In the turning joint under a spray cannon, a fixed plate holds the gear motor and stops the joint at the ends of its 290° travel; each robot has two, so 80 are needed a year. From the joint's axis, four posts with 5.9 mm spigots, 2.5 mm long, stand at 48 mm on the x and y axes, each with an M4 cap screw through it that holds the plate down, the motor has an 11.9 mm pilot at (25, 25.9) and M3 threads at x 16 and 34, y -0.1 and 32.9, and an encoder's cable in a 14 mm grommet passes at radius 40, 225° from x. A 6 mm pin in a 9 mm rubber sleeve turns with the joint at radius 20 through the plate's plane, pointing to -x at mid-travel, and may hit the stop with 9 N m; hose and cables pass through a 17 mm bore on the axis, and the greased, covered space is 122 mm across.

One flat piece can do both jobs if the stop is part of the opening's outline. I cut it by laser from 3 mm S235, tumble it and plate it with zinc.

The disc is 106 mm across. Its central opening has a radius of 25.5 mm, so the sleeve, which reaches 24.5 mm, turns freely. A lug 40° wide juts in on the +x side. The sleeve takes 13° at its radius, so it touches 33° from the lug's middle, at ±147°, 2° past the working range. A hard push can squeeze the rubber until the pin itself is stopped, at ±151° at most.

The lug ends at radius 10.5 mm, clear of the 17 mm bore. At 9 N m the pin pushes with 450 N, 5.5 mm from the lug's root; on a section 17.4 mm wide and 3 mm thick that gives about 16 MPa.

The lug also carries one of the motor's four screws, which would otherwise fall in the opening.

The posts' screws have heads 7 mm across over 6 mm holes, so a bare head would rest on a rim at most 0.5 mm wide, which tumbling rounds off. I put an M4 washer, 9 mm across and 0.8 mm thick, under each head; it rests on a rim 1.5 mm wide, and ends 0.5 mm inside the plate's edge.

The part in CadQuery (millimetres):

```python
"""Pan motor plate."""

import math
import cadquery as cq

SHEET_T = 3
CARRIER_FLANGE_D = 106
POST_PCD = 96
MODULE = 1
GEAR_TEETH = 54
PINION_TEETH = 18
POST_SPIGOT_D = 6
WORM_X = 25
WORM_PILOT_D = 12
GEAR_CENTRES = MODULE * (GEAR_TEETH + PINION_TEETH) / 2
PINION_AT = (WORM_X, math.sqrt(GEAR_CENTRES**2 - WORM_X**2))
WORM_SCREWS = [(WORM_X + s * 9, PINION_AT[1] + y) for s in (1, -1) for y in (-26, 7)]
STOP_R = 20
STOP_MARGIN = 15
READER_ANGLE = 225
READER_LEAD_R = 40
READER_GROMMET = (14, 8, 1)
PAN_RANGE = 290
CLEAR = {3: 3.4, 4: 4.5, 5: 5.5, 6: 6.6, 8: 9, 10: 11, 12: 13.5}  # ISO 273 clearance holes


def polar(r, angle):
    return r * math.cos(math.radians(angle)), r * math.sin(math.radians(angle))


def bolt_circle(d, count, start=0, at=(0, 0)):
    return [(at[0] + x, at[1] + y) for x, y in (polar(d / 2, start + 360 * k / count) for k in range(count))]


POSTS = bolt_circle(POST_PCD, 4)
travel = PAN_RANGE

lug = 180 - travel / 2 - STOP_MARGIN
plate = (
    cq.Workplane("XY")
    .circle(CARRIER_FLANGE_D / 2)
    .extrude(SHEET_T)
    .moveTo(*polar(STOP_R + 5.5, lug))
    .threePointArc(polar(STOP_R + 5.5, 180), polar(STOP_R + 5.5, -lug))
    .lineTo(*polar(STOP_R - 9.5, -lug))
    .threePointArc(polar(STOP_R - 9.5, 0), polar(STOP_R - 9.5, lug))
    .close()
    .cutThruAll()
    .pushPoints(POSTS)
    .circle(POST_SPIGOT_D / 2)  # an M4 washer goes under each screw's head
    .cutThruAll()
    .pushPoints([PINION_AT])
    .circle(WORM_PILOT_D / 2)
    .cutThruAll()
    .pushPoints(WORM_SCREWS)
    .circle(CLEAR[3] / 2)
    .cutThruAll()
    .pushPoints([polar(READER_LEAD_R, READER_ANGLE)])
    .circle(READER_GROMMET[0] / 2)
    .cutThruAll()
)

result = plate
```
